Between a cabinet's roof and the tray above it there is a gap of 46 mm. A coloured band is to close it along the middle of both long sides, set back under the tray.

Take the roof's centre as zero. The tray is 676 x 444 mm and stands on its own spacers, so the band must not carry it. Two end pieces wrap the corners. Their returns stand at ±228 mm along, running outward from 195 mm off the centre line, and the band is welded between them before painting. The roof has M4 threads at ±130 mm along and 212 mm out. The screws go in from above before the tray is laid on, and should not show from above afterwards.

Coolant runs off the tray. Make 400 a year.

This is a cover strip without load, so one bend in 1.5 mm DC01 is enough. It is laser cut, and the thin sheet welds readily to the end pieces.

The upright is 45 mm high, 1 mm less than the gap. The tray therefore rests on its spacers alone and can't rattle on the band. Its length of 456 mm just fills the space between the two returns, where the welds go.

The upright's inner face stands 200 mm from the centre line, so the tray overhangs the band's outer face by 20.5 mm and throws it into shade. A 20 mm foot turns outward onto the roof. It ends 2 mm inside the tray's edge and carries two 4.5 mm holes over the roof's threads. Once the tray is on, the screws lie hidden beneath it from above. The bend has a 3 mm inside radius.

The part in build123d (millimetres):

```python
"""Trim side. Drawn on the right, standing on z = 0."""

from build123d import *

SIDES = (-1, 1)  # left, right; or front, rear
CLEAR = {3: 3.4, 4: 4.5, 5: 5.5, 6: 6.6, 8: 9, 10: 11}  # clearance holes
CAB_T = 1.5
TRIM_W = 444
TRIM_H = 45
TRIM_BEND = 3
TRIM_NOTCH = (228, 22)
TRIM_FLANGE = 20
TRIM_SCREW = (130, TRIM_W / 2 - TRIM_NOTCH[1] + 12)


def outline(points, r=0):
    """A polygon with rounded corners; a third number in a point is that corner's own radius."""
    corners = [p[:2] for p in points]
    turning = sum(a[0] * b[1] - a[1] * b[0] for a, b in zip(corners, corners[1:] + corners[:1]))
    with BuildSketch() as sketch:
        Polygon(*(corners if turning > 0 else corners[::-1]), align=None)
        for p in points:
            if radius := (p[2] if len(p) > 2 else r):
                fillet(sketch.vertices().sort_by_distance((p[0], p[1], 0))[0], radius)
    return sketch.sketch


y, t = TRIM_W / 2 - TRIM_NOTCH[1], CAB_T
section = outline([(y, TRIM_H), (y, 0, TRIM_BEND + t), (y + TRIM_FLANGE, 0), (y + TRIM_FLANGE, t), (y + t, t, TRIM_BEND), (y + t, TRIM_H)])
with BuildPart() as part:
    extrude(Plane.YZ * section, TRIM_NOTCH[0], both=True)
    with Locations(*[(s * TRIM_SCREW[0], TRIM_SCREW[1]) for s in SIDES]):
        Hole(CLEAR[4] / 2)

result = part.part
```
